This is the floor of an outdoor quadcopter's electronics bay; 200 a year. Datum: centre of the rotors, x sideways, y aft, mm. Four arm brackets stand on it, pivots at (±73.5, ±111), arms 35° off the x axis toward the nearer end. Each has M2.5 threads 18 and 38 inboard of its pivot, 9.5 either side, and M3 17 inboard on the arm line, and loads the floor with 170 N in plane. More M3: (±28, −97), (±35.5, ±32), (±24, 100), (±37.5, 0), (±29.5, 132), (±15.25, ±15.25). A battery socket 23 wide drops through at y −97.5 to −76, on 8 mm grommet necks at (±19.5, −92). A door bolt, 14 × 5, rises at y 107.7 and is pulled aft. Sensors: M2 at (±3, 139.8), (±23, 139.8); 5 mm eyes at (13, 142), (−9.5, 142), (−16.5, 142). Camera room: ahead of y −113. Speed controllers shed heat here.

Everything here is a hole pattern in one plane, so I cut it by laser from 6061 sheet, 2 mm thick, and anodise it black. Aluminium also spreads the controllers' heat. 1.9 mm would be strong enough, but it is not a stock thickness of 6061 sheet, and 2 mm is the nearest that is. The extra 0.1 mm lies on the underside, so the brackets and all else that stands on the floor keep their height.

Each bracket stands on an ear 27 mm wide. Its weakest section runs through two 2.9 mm holes and one of 3.4 mm, where 170 N gives 170/(2 × 17.8) = 4.8 MPa, so thrust is no concern. Between the front and rear ears, the sides meet them with 8 mm radii.

The front edge stops at y −110, clear of the camera. The socket's window is 27 × 25 mm, which leaves 2 mm at each side of the socket and a 2 mm web to each grommet hole. The bolt's slot is 16 × 7 mm, and its rear edge stands 0.3 mm behind the bolt, where it takes the pull.

The single eye looks through an 8.2 mm hole, and the pair through one slot of the same width. That leaves 1.6 mm round each eye for its field to widen.

The part in CadQuery (millimetres):

```python
"""Lower plate."""

import math
import cadquery as cq

PLATE = 2  # a stock thickness of 6061 sheet
BODY_HALF, END_HALF, END_R = 41.5, 29, 6
NOSE_Y, CHIN_Y, TAIL_Y = -170.5, -110, 148  # the lower plate stops at the chin
EAR_HALF, EAR_TIP, EAR_R, EAR_ROOT_R = 13.5, -13, 4, 8  # along the arm, from its pivot
M2_FREE, M25_FREE, M3_FREE = 2.4, 2.9, 3.4
STANDOFFS = [(s * x, y) for x, y in ((28, -97), (35.5, -32), (35.5, 32), (24, 100)) for s in (1, -1)]
SIDE_SCREW_X = 37.5
TAIL_SCREWS = [(29.5, 132), (-29.5, 132)]
LOWER_WINDOWS = [(0, -87, 27, 25)]  # the battery's socket drops straight through it, and its leads stay above the plate
WINDOW_R = 3.5
PIVOT_X, PIVOT_Y = 73.5, 111
SWEEP = 35
HEADINGS = (-SWEEP, 180 + SWEEP, 180 - SWEEP, SWEEP)  # front left, front right, rear right, rear left
ANVIL_SCREW = -17
BRACKET_SCREWS = [(x, y) for x in (-18, -38) for y in (9.5, -9.5)]
BOX_REAR = 103
HOLDER_Y = -92
PLUG_EAR = 19.5
MOUNT_HOLE = 8
DOOR_THICK = 3
DOOR_PLAY = 0.3
DOOR_Y = BOX_REAR + DOOR_PLAY + DOOR_THICK
LATCH = (14, 5, 21)
LATCH_PLAY = 0.3
LATCH_Y = DOOR_Y + 1.4
LATCH_SLOT = (16, 7)  # its rear edge holds the bolt
BOARD_SQUARE = 30.5
BOARD_HOLES = [(x * BOARD_SQUARE / 2, y * BOARD_SQUARE / 2) for x in (1, -1) for y in (1, -1)]
SENSOR_X = 13
SENSOR_Y = TAIL_Y - 8.2
SENSOR_SCREW = 10
SENSOR_EYE_AFT = 2.2
SENSOR_WINDOW = 8.2
RANGE_EYES = 7


def polar(radius, angle):
    return radius * math.cos(math.radians(angle)), radius * math.sin(math.radians(angle))


def contour(corners):
    """A closed outline through corners (x, y) or (x, y, radius)."""
    points = [corner[:2] for corner in corners]
    sketch = cq.Sketch().polygon([*points, points[0]])
    for x, y, *radius in corners:
        if radius and radius[0]:
            sketch = sketch.reset().vertices(cq.selectors.NearestToPointSelector((x, y, 0))).fillet(radius[0])
    return sketch.reset()


def both_sides(corners):
    return [*corners, *[(-x, *rest) for x, *rest in reversed(corners)]]


def rounded(size, radius, x, y):
    return (
        cq.Workplane("XY")
        .box(size[0], size[1], PLATE, centered=(True, True, False))
        .edges("|Z")
        .fillet(radius)
        .translate((x, y, 0))
    )


HINGES = [(math.copysign(PIVOT_X, polar(1, a)[0]), math.copysign(PIVOT_Y, polar(1, a)[1]), a) for a in HEADINGS]
PLUG_EARS = [(PLUG_EAR, 0), (-PLUG_EAR, 0)]
MOUNT_HOLES = [(x, HOLDER_Y) for x, _ in PLUG_EARS]


def at(hinge, x=0, y=0):
    pivot_x, pivot_y, angle = hinge
    c, s = polar(1, angle)
    return pivot_x + x * c - y * s, pivot_y + x * s + y * c


def on_ear(x, y, end=1):
    """A point of the rear left ear, given along and across its arm; end = -1 gives the front one."""
    u, v = at(HINGES[3], x, y)
    return u, end * v


def ear_root(y):
    """Where the ear's edge at y meets the body's side."""
    return (BODY_HALF - on_ear(0, y)[0]) / math.cos(math.radians(SWEEP))


SHOULDER_Y = on_ear(ear_root(EAR_HALF), EAR_HALF)[1]
CHIN_X = BODY_HALF - (BODY_HALF - END_HALF) * (CHIN_Y + SHOULDER_Y) / (NOSE_Y + SHOULDER_Y)
HINGE_HOLES = [at(hinge, x, y) for hinge in HINGES for x, y in BRACKET_SCREWS]
ANVIL_HOLES = [at(hinge, ANVIL_SCREW) for hinge in HINGES]
BOX_SCREWS = [*ANVIL_HOLES, (SIDE_SCREW_X, 0), (-SIDE_SCREW_X, 0)]
SENSOR_EARS = [(SENSOR_SCREW, 0), (-SENSOR_SCREW, 0)]
SENSOR_HOLES = [(middle + x, SENSOR_Y) for middle in (SENSOR_X, -SENSOR_X) for x, _ in SENSOR_EARS]


def ear_corners(end):
    corners = [(*on_ear(ear_root(-EAR_HALF), -EAR_HALF, end), EAR_ROOT_R), (*on_ear(EAR_TIP, -EAR_HALF, end), EAR_R),
               (*on_ear(EAR_TIP, EAR_HALF, end), EAR_R), (BODY_HALF, end * SHOULDER_Y, EAR_R / 2)]
    return corners[::end]


def lower_outline():
    return contour(both_sides([(CHIN_X, CHIN_Y, EAR_R / 2), *ear_corners(-1), *ear_corners(1), (END_HALF, TAIL_Y, END_R)]))


LOWER_HOLES = {M2_FREE: SENSOR_HOLES, M25_FREE: HINGE_HOLES, M3_FREE: STANDOFFS + BOX_SCREWS + TAIL_SCREWS + BOARD_HOLES,
               MOUNT_HOLE: MOUNT_HOLES, SENSOR_WINDOW: [(SENSOR_X, SENSOR_Y + SENSOR_EYE_AFT)]}


def plate_windows(windows):
    return [rounded(size, WINDOW_R, x, y) for x, y, *size in windows]


def lower_openings():
    """For the battery's socket, the door's bolt and the range sensor's two eyes."""
    eyes = (
        cq.Workplane("XY")
        .pushPoints([(-SENSOR_X, SENSOR_Y + SENSOR_EYE_AFT)])
        .slot2D(RANGE_EYES + SENSOR_WINDOW, SENSOR_WINDOW)
        .extrude(PLATE)
    )
    catch = LATCH_Y + LATCH[1] / 2 + LATCH_PLAY
    return [*plate_windows(LOWER_WINDOWS), rounded(LATCH_SLOT, 1, 0, catch - LATCH_SLOT[1] / 2), eyes]


plate = cq.Workplane("XY").placeSketch(lower_outline()).extrude(PLATE)
for diameter, places in LOWER_HOLES.items():
    plate = plate.pushPoints(places).circle(diameter / 2).cutBlind(PLATE)
for opening in lower_openings():
    plate = plate.cut(opening)

result = plate
```
